Design the input gear of a 6:1 planetary stage, driven by a small motor at up to 9,600 rpm with 0.59 Nm at peak, in both directions. The motor's shaft ends in a stub 3 mm across and 6.5 mm long, with a flat 1.2 mm from the axis; behind it a 4 mm step is the datum. Three planets of 23 teeth run 9.1 mm off the axis inside a fixed ring of 60 teeth. They have module 0.5, a 20 degree pressure angle and a profile shift of 0.28. Their teeth lie 1 to 6 mm from the step and float 0.5 mm each way. The gear enters through an 8.4 mm hole and runs in grease. The yearly need is 1,000.

A ratio of 6 with a 60-tooth ring fixes 12 teeth. Unshifted, so few teeth would be undercut at 20 degrees. A shift of 0.51 avoids that, thickens the roots and fits the 9.1 mm centre distance. The tips are 7.4 mm across and pass the 8.4 mm hole.

Each mesh carries about 0.59 Nm/(3 x 3 mm) = 66 N at high speed, so I use 16MnCr5, hobbed and case-hardened. The width of 6.5 mm fills the stub and covers the planets' teeth throughout their float.

The bore is 3.03 mm with a matching flat. The flat carries the torque, and the 0.03 mm of play leaves room for retaining compound. A press fit would strain a rim that is only 1.1 mm thick under the teeth. The bore is chamfered at the end that meets the shaft's step.

CAD program (build123d, mm):

```python
"""Pinion. The first stage's sun, on the motor's flatted shaft; z = 0 is its free end, and the shaft's step meets it at z = 6.5."""

from math import acos, cos, degrees, pi, radians, sin, tan
from build123d import *

LEAD_IN = 0.3  # chamfer on the teeth's tips at both ends
EDGE = 0.2  # chamfer on the bore, at the step's end
MODULE = 0.5
PRESSURE_ANGLE = 20
PINION_TEETH, PINION_SHIFT, PINION_D = 12, 0.51, 7.4
BACKLASH = 0.03
PINION_W = 6.5
PINION_BORE = 3.03  # with a flat; the play is for the retaining compound
SHAFT_END_D = 3
SHAFT_FLAT = 1.2
PINION_FLAT = SHAFT_FLAT + (PINION_BORE - SHAFT_END_D) / 2
DOWN = (Align.CENTER, Align.CENTER, Align.MAX)


def polar(r, angle):
    return r * cos(radians(angle)), r * sin(radians(angle))


def half_section(*corners):
    """The half section of a round piece, from its (diameter, z) corners."""
    with BuildSketch(Plane.XZ) as section:
        Polygon(*[(d / 2, z) for d, z in corners], align=None)
    return section.sketch


def root_diameter(teeth, shift):
    return MODULE * (teeth - 2.5 + 2 * shift)


def flank(teeth, shift, root_d, tip_d, thinning):
    """(radius, degrees from the tooth's middle) up an involute flank."""
    pressure = radians(PRESSURE_ANGLE)
    base_r = MODULE * teeth / 2 * cos(pressure)
    at_base = (pi / 2 + 2 * shift * tan(pressure) - thinning / MODULE) / teeth + tan(pressure) - pressure
    start = max(base_r, root_d / 2)
    radii = [start + (tip_d / 2 - start) * k / 4 for k in range(5)]
    return [(r, degrees(at_base - tan(acos(base_r / r)) + acos(base_r / r))) for r in radii]


def gear_outline(teeth, shift, root_d, tip_d, thinning=BACKLASH):
    """A spur gear with a tooth on +x."""
    side = flank(teeth, shift, root_d, tip_d, thinning)
    (foot_r, foot), (tip_r, tip), root_r, pitch = side[0], side[-1], root_d / 2, 360 / teeth
    with BuildSketch() as gear:
        with BuildLine():
            for middle in (k * pitch for k in range(teeth)):
                for way in (-1, 1):
                    Spline(*[polar(r, middle + way * angle) for r, angle in side])
                    if foot_r > root_r:
                        Line(polar(root_r, middle + way * foot), polar(foot_r, middle + way * foot))
                ThreePointArc(*[polar(tip_r, middle + angle) for angle in (-tip, 0, tip)])
                ThreePointArc(*[polar(root_r, middle + angle) for angle in (foot, pitch / 2, pitch - foot)])
        make_face()
    return gear.sketch


def flatted_circle(d, flat, corner_r=0):
    """A D shape with its flat toward +x."""
    with BuildSketch() as shape:
        Circle(d / 2)
        with Locations((flat, 0)):
            Rectangle(d, d, align=(Align.MIN, Align.CENTER), mode=Mode.SUBTRACT)
        if corner_r:
            fillet(shape.vertices().group_by(Axis.X)[-1], corner_r)
    return shape.sketch


with BuildPart() as pinion:
    extrude(gear_outline(PINION_TEETH, PINION_SHIFT, root_diameter(PINION_TEETH, PINION_SHIFT), PINION_D), PINION_W)
    revolve(half_section(
        (0, 0), (PINION_D - 2 * LEAD_IN, 0), (PINION_D + 2, LEAD_IN + 1), (PINION_D + 2, PINION_W - LEAD_IN - 1),
        (PINION_D - 2 * LEAD_IN, PINION_W), (0, PINION_W)), Axis.Z, mode=Mode.INTERSECT)
    extrude(flatted_circle(PINION_BORE, PINION_FLAT), PINION_W, mode=Mode.SUBTRACT)
    with Locations((0, 0, PINION_W)):
        Cone(0, PINION_BORE / 2 + EDGE, PINION_BORE / 2 + EDGE, align=DOWN, mode=Mode.SUBTRACT)

result = pinion.part
```
